Over each pair of rotors on a small camera drone sits a removable guard, which keeps walls and palms off the blades. The same piece must fit the left and the right side.
- Datum: floor, midway between the two rotors, which stand at y ±39.3 mm; x points outward.
- It rests on the duct rims, z 23.5, outer radius 41 mm.
- Slots for fastening, round the front rotor's axis: at −114, −45 and 47 degrees, radius 37.8 to 39.8, 2.7 wide, with a ledge facing down at z 19.95 from radius 40 outward. The rear mirrors them.
- Locating holes: Ø2.05 at x 4 and 12.5, y 0; Ø1.5 at radius 38.9, at −122, −37 and 55 degrees, mirrored likewise.
- Propellers below: radius 33, hub top z 23.3.
- Target: 10 N from a palm without touching a blade.
- The user removes it with a simple tool. Air must pass freely.
- 400,000 a year.

A guard that is clipped on and off and hit by walls needs a tough plastic, so it is moulded in nylon. The two halves mirror each other, so turning the piece round makes it fit the other side.

Four ribs and a ring of 24 mm radius span each duct. They are 1.6 mm wide to leave the air free, and 4.2 mm deep in the middle, falling to 2.7 at the rim. The dome rises to z 34.1, which leaves about 6 mm between ring and blades.

Six barbs hook about 0.6 mm under the ledges. Two pegs at the bridge and one under each rib's end at the rim stop the rim from giving beside the barbs.

The 10 N target sets the depth of the ribs and ring. With 2.5 mm in the middle and 1.6 at the rim, I estimate that a palm touches the blades at 2.7 to 5 N. Stiffness goes with the cube of the depth, (4.2 / 2.5)³ ≈ 4.7, which lifts even the low estimate to nearly 13 N; a test must still confirm it. The added depth all lies on top, so that the gap to the blades stays, and it weighs about 2 g per guard. Closer ribs would help too, but at the cost of airflow.

The model, in CadQuery:

```python
"""Guard. One guard covers two ducts and serves either side. Origin on the floor, midway between its two rotors."""

import math
import cadquery as cq

RIB_DRAFT = 0.6
LEAD_IN = 0.3
ROTOR_Y = 39.3
SEAM_Z = 18
RIM_Z = 23.5
GUARD_TOP, GUARD_DOME_R, GUARD_RIM = 34.1, 108, (39.7, 41.1)
GUARD_T = (4.2, 2.7)  # depth of the ribs in the middle and at the rim, to keep a palm's 10 N off the blades
GUARD_RING_R, GUARD_RIB_W, GUARD_EDGE_R, GUARD_ENDS = 24, 1.6, 0.5, -122
GUARD_NODES, GUARD_RIBS, GUARD_WEB = ((-1.7, 0.6), (3.2, 0.2)), (-37, 55), 2.2  # the web between the nodes reaches this far along each rib
BRIDGE_X, BRIDGE_W, BRIDGE_TOP = (-2.5, 15), 4, 25.3
PEG_X, PEG_D, PEG_Z = (4, 12.5), 1.8, 19.5
RIB_PEG_R, RIB_PEG_D, RIB_PEG_Z = 38.9, 1.3, 20.6  # a peg under each rib's end keeps the rim from giving at the barb beside it
TAB_ANGLES, TAB_R, TAB_W, BARB_R, BARB_Z = (-114, -45, 47), (38.8, 39.7), 2.2, 40.6, 19.7
WEB_H = 40


def outline(corners):
    """A prism of the web's height from corners (x, y)."""
    return cq.Workplane("XY").polyline(corners).close().extrude(WEB_H)


def pin(x, y, d, tip, root):
    """A boss along z that is d across at its tip, widens by draft toward its root and has a lead-in."""
    length = root - tip
    cone = cq.Solid.makeCone(d / 2, d / 2 + length * math.tan(math.radians(RIB_DRAFT)), length)
    place = cq.Location(cq.Plane((x, y, tip), (1, 1, 0), (0, 0, 1)))
    return cq.Workplane(obj=cone.moved(place)).faces("<Z").edges().chamfer(LEAD_IN)


def polar(radius, angle):
    return radius * math.cos(math.radians(angle)), radius * math.sin(math.radians(angle))


def along(a, b, distance):
    """The point this far from a toward b."""
    t = distance / math.dist(a, b)
    return a[0] + (b[0] - a[0]) * t, a[1] + (b[1] - a[1]) * t


def guard_ribs():
    """Start and end of the guard's four ribs about a rotor's axis, anticlockwise; the second runs to the bridge."""
    (hub, node), outer = GUARD_NODES, GUARD_RIM[1]
    return [
        (node, polar(outer, GUARD_RIBS[1])),
        (hub, (hub[0], ROTOR_Y + 2)),
        (hub, polar(outer + 2, GUARD_ENDS)),
        (node, polar(outer, GUARD_RIBS[0])),
    ]


def rib_pegs():
    """Where the pegs stand on the three ribs that end at the rim."""
    return [along(end, start, math.hypot(*end) - RIB_PEG_R) for k, (start, end) in enumerate(guard_ribs()) if k != 1]


def dome_z(r):
    return GUARD_TOP - GUARD_DOME_R + math.sqrt(GUARD_DOME_R ** 2 - r * r)


def rib_depth(r):
    return GUARD_T[0] - (GUARD_T[0] - GUARD_T[1]) * (r / GUARD_RIM[0]) ** 2


def under_z(r):
    return dome_z(r) - rib_depth(r)


def bar(a, b, width):
    angle = math.degrees(math.atan2(b[1] - a[1], b[0] - a[0]))
    return (
        cq.Workplane("XY")
        .transformed(offset=((a[0] + b[0]) / 2, (a[1] + b[1]) / 2, 0), rotate=(0, 0, angle))
        .rect(math.dist(a, b), width)
        .extrude(WEB_H)
    )


inner, outer = GUARD_RIM
ribs, node = guard_ribs(), GUARD_NODES[1]

star = outline([node, *(along(start, end, GUARD_WEB) for start, end in ribs)])
for start, end in ribs:
    star = star.union(bar(start, end, GUARD_RIB_W))
star = star.edges("|Z").filter(lambda e: math.hypot(e.Center().x, e.Center().y) < 6).fillet(2)

rim = (
    cq.Workplane("XY")
    .circle(outer + 1)
    .circle(inner)
    .extrude(WEB_H)
    .intersect(outline([(0, 0), *(polar(70, a) for a in (GUARD_ENDS - 1, -60, 0, 45, 85))]))
)
ring = (
    cq.Workplane("XY")
    .circle(GUARD_RING_R + GUARD_RIB_W / 2)
    .circle(GUARD_RING_R - GUARD_RIB_W / 2)
    .extrude(WEB_H)
)
web = (
    star.union(ring)
    .union(rim)
    .intersect(outline([(-60, -60), (60, -60), (60, ROTOR_Y), (-60, ROTOR_Y)]))
)
web = (
    web.edges("|Z")
    .filter(lambda e: 20 < math.hypot(e.Center().x, e.Center().y) < inner + 0.1 and 1 < abs(e.Center().y) < ROTOR_Y - 3)
    .fillet(1.1)
)
pad = (
    cq.Workplane("XY")
    .box(2.2, TAB_W + 1.6, WEB_H, centered=(True, True, False))
    .edges("|Z")
    .fillet(0.8)
    .translate((TAB_R[1] - 0.3, 0, 0))
)
for angle in TAB_ANGLES:
    web = web.union(pad.rotate((0, 0, 0), (0, 0, 1), angle))

half = (
    cq.Workplane("XZ")
    .moveTo(0, GUARD_TOP)
    .threePointArc((GUARD_RING_R, dome_z(GUARD_RING_R)), (outer, dome_z(outer)))
    .lineTo(outer, RIM_Z)
    .lineTo(inner - 0.1, RIM_Z)
    .lineTo(inner - 0.2, under_z(inner - 0.2))
    .threePointArc((GUARD_RING_R, under_z(GUARD_RING_R)), (0, under_z(0)))
    .close()
    .revolve(360, (0, 0, 0), (0, 1, 0))
    .intersect(web)
)
half = half.faces("%SPHERE").edges().filter(lambda e: e.Center().y < ROTOR_Y - 0.01).fillet(GUARD_EDGE_R)

tab = (
    cq.Workplane("XZ")
    .polyline([
        (TAB_R[0] - 0.1, RIM_Z + 1.1),
        (TAB_R[0], SEAM_Z - 0.3),
        (TAB_R[1] - 0.2, SEAM_Z - 0.3),
        (BARB_R, BARB_Z - 0.3),
        (BARB_R, BARB_Z),
        (TAB_R[1], BARB_Z),
        (TAB_R[1], RIM_Z + 1.1),
    ])
    .close()
    .extrude(TAB_W / 2, both=True)
)
for angle in TAB_ANGLES:
    half = half.union(tab.rotate((0, 0, 0), (0, 0, 1), angle))
for x, y in rib_pegs():
    half = half.union(pin(x, y, RIB_PEG_D - 0.05, RIB_PEG_Z, RIM_Z + 1.1))

half = half.translate((0, -ROTOR_Y, 0))
bridge = (
    cq.Workplane("XY", origin=(BRIDGE_X[0], -BRIDGE_W / 2, RIM_Z + 0.1))
    .box(BRIDGE_X[1] - BRIDGE_X[0], BRIDGE_W, BRIDGE_TOP - RIM_Z - 0.1, centered=False)
    .edges("|Z")
    .fillet(1.2)
)
guard = half.union(half.mirror("XZ")).union(bridge)
for x in PEG_X:
    guard = guard.union(pin(x, 0, PEG_D - 0.1, PEG_Z, RIM_Z + 0.5))

result = guard
```
